- An arm link between a pitch joint and the next roll joint of a seven-axis robot arm; it is hollow for cables.
- Datum: the pitch axis (y) crosses the arm's axis (z).
- Pitch actuator's output: face at y = 45, 88 mm outside, looking toward +y. The fixed case behind it is 108 mm across and ends at y = 32. Six M5 on 79, a 5 mm dowel at 15° on the same circle, cable bore in the middle.
- Roll actuator: seats at z = 245, on the arm's axis, flange 108 mm. It reaches back into the link: 89 mm diameter for 42 mm, then 76 mm to a depth of 88. Eight M4 on 97, one of them 6° out of step.
- Two cables, 4.5 and 3.5 mm, are plugged into the roll actuator's rear face before it goes into its seat. Their slack is laid in a loop in the hub, so the side away from the pitch actuator needs an opening with a screwed cap.
- Load: 176 N m about the pitch axis.
- Dust; a cloth sleeve covers the arm. 4 a year.

The pitch output stands 45 mm beside the arm's axis, and the next actuator must be back on it. That makes a curved, hollow neck, which no cutter reaches inside. I cast it in A356 sand moulds round one core, and machine only hub, cap seat and joint seat.

The walls are 3.5 mm, but only 3 mm in places where the neck slants back to the arm's axis. The neck is slimmest just above the hub, about 80 x 44 mm. Its section modulus there is near 10 cm³, so 176 N m gives some 18 MPa. Toward the roll joint it grows into a 100 mm tube, whose 93 mm bore clears the actuator's 89.

The hub's socket slips 11 mm over the output and centres on it. Its floor is 7 mm thick, with a 56 mm hole for the cables. The far side is open, 90 mm wide, for the screws and the cables' loop; four M3 threads hold the cap. No hand gets through to the roll actuator's sockets, as the way from hub to neck is only some 68 x 19 mm. So the cables are plugged in first, and their slack is drawn back into the hub as the actuator goes into its seat. The hub tapers from 106 to 102 mm, which is draft for the pattern.

The model, in CadQuery:

```python
"""Hub link. Links 2 and 4: a hub on a pitch joint's output, and a tube that holds the next roll joint."""

import math
import cadquery as cq

PITCH = {2: 0.4, 2.5: 0.45, 3: 0.5, 4: 0.7, 5: 0.8, 6: 1, 8: 1.25, 10: 1.5, 12: 1.75}
CLEAR = {2: 2.4, 2.5: 2.9, 3: 3.4, 4: 4.5, 5: 5.5, 6: 6.6, 8: 9, 10: 11, 12: 13.5}
RUN = 0.03
LEAD_IN = 0.5
CLOCKING = 6  # one screw of a joint's flange stands so many degrees out of step, so that it goes in one way only

# the elbow's actuator
MOUNT_PCD = 97  # flange's screws
MOUNT_SCREW = 4
MOUNT_N = 8
BODY_D = 89  # pilot in the link
SENSOR_D = 88  # output
OUT_Z = 27
OUT_SCREW = 5
OUT_N = 6
OUT_PIN = 5
OUT_PCD = SENSOR_D - 4 - OUT_SCREW

UPPER_ARM = 400
FOOT = 128  # from a roll joint's output face to the next pitch axis
ROLL_SEAT = UPPER_ARM - FOOT - OUT_Z
SKIRT = 12
SHELL_WALL = 3.5
RIM_T = 13
PITCH_SEAT = 18
HUB_TOP = 84
PITCH_FACE = PITCH_SEAT + OUT_Z
HUB_FLOOR_T = 7
HUB_BORE = 56
CAP_D = 106
CAP_BORE = 90
CAP_PCD = 98
CAP_SCREW = 3
HUB_NECK = [(28, 39, 80, 40), (44, 38, 80, 40), (60, 35, 79, 40), (76, 24, 76, 40), (92, 2, 70, 42), (108, -24, 63, 45), (124, -42, 56, 48),
            (140, -49, 52, 50), (158, -50, 50, 50), (176, -50, 50, 50), (194, -50, 50, 50), (212, -51, 51, 51), (228, -53, 53, 53), (ROLL_SEAT, -54, 54, 54)]


def polar(r, degrees):
    return r * math.cos(math.radians(degrees)), r * math.sin(math.radians(degrees))


def ring(pcd, count, start=0):
    return [polar(pcd / 2, start + 360 * k / count) for k in range(count)]


def holes(plane, points, d, depth):
    """Drills that reach a depth below a face."""
    return cq.Workplane(plane).pushPoints(points).circle(d / 2).extrude(-depth)


def tapped(plane, points, size, depth):
    """A blind thread and the tap drill's hole under it."""
    drill = holes(plane, points, round(size - PITCH[size], 1), depth + 3 * PITCH[size])
    return holes(plane, points, size, depth).union(drill)


def oval(y, z, half_width, half_depth):
    """A level section of a neck, 2 x half_width across x."""
    angles = [math.pi * (k / 12 + 0.5) for k in range(24)]
    points = [cq.Vector(half_width * math.cos(t), y + half_depth * math.sin(t), z) for t in angles]
    return cq.Wire.assembleEdges([cq.Edge.makeSpline(points, periodic=True, parameters=list(range(25)))])


def neck(rows, wall=0):
    """A loft through level rows; with wall, the room inside it."""
    sections = []
    for k, (z, y0, y1, half) in enumerate(rows):
        a, b = rows[max(k - 1, 0)], rows[min(k + 1, len(rows) - 1)]
        low, high = (wall * math.hypot(1, (b[i] - a[i]) / (b[0] - a[0])) for i in (1, 2))
        sections.append(oval((y0 + low + y1 - high) / 2, z, half - wall, (y1 - high - y0 - low) / 2))
    return cq.Workplane(obj=cq.Solid.makeLoft(sections, True))


mount_points = [polar(MOUNT_PCD / 2, 360 * (k + 0.5) / MOUNT_N + CLOCKING * (k == 0)) for k in range(MOUNT_N)]
out_points = ring(OUT_PCD, OUT_N, 180 / OUT_N)
out_dowel = [polar(OUT_PCD / 2, 15)]  # clocks the next link and shares the torque with its screws

low, floor = PITCH_FACE - SKIRT + 1, PITCH_FACE + HUB_FLOOR_T

hub = (
    cq.Workplane("XY")
    .polyline([(0, low), (CAP_D / 2 - 2, low), (CAP_D / 2, HUB_TOP), (0, HUB_TOP)])
    .close()
    .revolve(360, (0, 0), (0, 1))
)
skin = neck(HUB_NECK).union(hub)
core = neck([(30, floor + 1, 76, 34), (46, floor - 1, 78, 38), *HUB_NECK[2:-2], (ROLL_SEAT - RIM_T, *HUB_NECK[-3][1:])], SHELL_WALL)

# the hub's bores, from the skirt through the floor to the cap
hub_bores = (
    cq.Workplane("XY")
    .polyline([
        (0, low), (SENSOR_D / 2 + LEAD_IN, low), (SENSOR_D / 2, low + LEAD_IN), (SENSOR_D / 2, PITCH_FACE),
        (HUB_BORE / 2, PITCH_FACE), (HUB_BORE / 2, floor),
        (CAP_BORE / 2, floor), (CAP_BORE / 2, HUB_TOP), (0, HUB_TOP),
    ])
    .close()
    .revolve(360, (0, 0), (0, 1))
)

# the bore that takes the roll joint
seat_bore = (
    cq.Workplane("XZ")
    .polyline([
        (0, ROLL_SEAT), (BODY_D / 2 + LEAD_IN, ROLL_SEAT), (BODY_D / 2, ROLL_SEAT - LEAD_IN),
        (BODY_D / 2, ROLL_SEAT - RIM_T - 1), (0, ROLL_SEAT - RIM_T - 1),
    ])
    .close()
    .revolve(360, (0, 0), (0, 1))
)

top = cq.Plane(origin=(0, HUB_TOP, 0), xDir=(1, 0, 0), normal=(0, 1, 0))
hub_floor = cq.Plane(origin=(0, floor, 0), xDir=(1, 0, 0), normal=(0, 1, 0))
seat = cq.Plane(origin=(0, 0, ROLL_SEAT), xDir=(1, 0, 0), normal=(0, 0, 1))

link = (
    skin.cut(core)
    .cut(hub_bores)
    .cut(tapped(top, ring(CAP_PCD, 4, 45), CAP_SCREW, 4.8))
    .cut(holes(hub_floor, out_points, CLEAR[OUT_SCREW], HUB_FLOOR_T))
    .cut(holes(hub_floor, out_dowel, OUT_PIN + RUN, HUB_FLOOR_T))
    .cut(seat_bore)
    .cut(tapped(seat, mount_points, MOUNT_SCREW, 8))
)

result = link
```
